In a bicycle's headset this ring takes up the play between the upper bearing and the steerer.

Interfaces, from the steering axis and the bearing's top face, which is flush with the head tube:
- the steerer is 28.55 mm across;
- the bearing's inner ring has a 30 mm bore that opens upward in a 45 degree seat, 1.8 mm deep;
- a flat cover 47 mm across presses down on the ring. It turns with the steerer and must not rub on the head tube.

The fork pushes the steerer sideways here with about 2.2 kN, in both directions. Some rain gets in. 10,000 a year.

Any play at 2.2 kN to and fro would soon hammer the seat loose, so the ring has to close on the steerer. Its underside is a 45 degree cone, from 30 to 33.6 mm across over 1.8 mm, that matches the bearing. A 1.5 mm slit cuts it through on one side. When the cover pushes down, the cone squeezes the ring inward, and the 28.6 mm bore takes up its 0.05 mm of play.

Above the cone a 1 mm rim carries the cover and holds it 1 mm clear of the head tube.

It is turned from 6061 tube, slit afterwards, tumbled and anodised against the damp.

The model, in CadQuery:

```python
"""Compression ring."""

import cadquery as cq

BIG_BEARING = (30, 42, 7)
STEERER_D = 28.6
RING_H = 1

SEAT_30 = BIG_BEARING[0]
CONE = 1.8  # depth of the 45 degree seat in the bearing's inner ring
RING_SLIT = 1.5

result = (
    cq.Workplane("XZ")
    .polyline([
        (SEAT_30 / 2, -CONE),
        (SEAT_30 / 2 + CONE, 0),
        (SEAT_30 / 2 + CONE, RING_H),
        (STEERER_D / 2, RING_H),
        (STEERER_D / 2, -CONE),
    ])
    .close()
    .revolve(360, (0, 0, 0), (0, 1, 0))
    .cut(cq.Workplane("XY").box(10, RING_SLIT, 10).translate((STEERER_D / 2, 0, 0)))
)
```
